When the operator threads new tape, a hand lever turns a stainless shaft, 7.95 mm in diameter, and a crank on that shaft pushes a link that lifts a sprung roller. Design the crank.

Datum is the shaft's axis. The link turns on a 5 mm shoulder screw with an M4 thread 8 mm long, which must stand 18 mm from the axis. The link runs behind the crank, and the room for the crank along the shaft is 4.5 mm. A loose sleeve on the shaft, 12 mm in outside diameter, touches the crank's rear face. In front of the crank another 6 mm is free for the screw's end and a weld, as far as a wheel's rim. At the end of its 85° turn the crank must land sideways on a fixed 6 mm pin. Seen in the crank's end position, the pin's centre lies 16 mm out along the line to the link screw and 10 mm to the side of that line.

The link pushes with about 40 N. A hard pull on the lever puts 3 N m on the shaft against the pin. The crank never has to come off the shaft. 150 a year.

A flat lever does this, cut by laser from 4 mm 304 with round ends. The sheet leaves 0.5 mm of the room free for the link to pass. As the crank never comes off, I weld it to the stainless shaft, which saves a key or a clamp in that narrow space. The weld goes on the front face only, as the sleeve needs the rear face flat.

The stop pin sets the width. Its centre is 10 mm from the crank's centre line and its radius is 3 mm, so the flank must lie at 7 mm: the lever is 14 mm wide. The plain flank is the stop face.

The hole for the shaft is reamed to 8 mm, and 18 mm away is an M4 thread through the full 4 mm. The screw's end stands 4 mm out in front, and clears the wheel's rim by 2 mm. With 3 N m against the pin, the solid arm beside the shaft sees at most 3,000 / 131 = 23 MPa. The link's 40 N hardly counts.

The part in build123d (millimetres):

```python
"""Release crank, drawn at rest. The shaft's axis runs along y through x = 14, z = -39."""

import math
from build123d import *

BACK = (0, 1, 0)
CUT = Mode.SUBTRACT
LEVER_T = 4
LEVER_W = 14
RELEASE = (14, -39)
BAR_D = 8
CRANK_L = 18
CRANK_ANGLE = 50
CRANK_PIN = tuple(Vector(RELEASE) + Vector(CRANK_L, 0).rotate(Axis.Z, CRANK_ANGLE))[:2]


def bar(a, b, width, mode=Mode.ADD):
    """A round-ended bar in a sketch, from centre a to centre b."""
    with Locations(((a[0] + b[0]) / 2, (a[1] + b[1]) / 2)):
        SlotCenterToCenter(math.dist(a, b), width, rotation=math.degrees(math.atan2(b[1] - a[1], b[0] - a[0])), mode=mode)


def lever(*eyes, width=LEVER_W):
    """A flat lever through eyes (centre, hole), its front face on y = 0; an eye without a hole is a knee."""
    with BuildSketch(Plane.XZ, mode=Mode.PRIVATE) as outline:
        for (a, _), (b, _) in zip(eyes, eyes[1:]):
            bar(a, b, width)
        for centre, d in eyes:
            if d:
                with Locations(centre):
                    Circle(d / 2, mode=CUT)
    extrude(outline.sketch, LEVER_T, dir=BACK)


with BuildPart() as piece:
    lever((RELEASE, BAR_D), (CRANK_PIN, 4))

result = piece.part
```
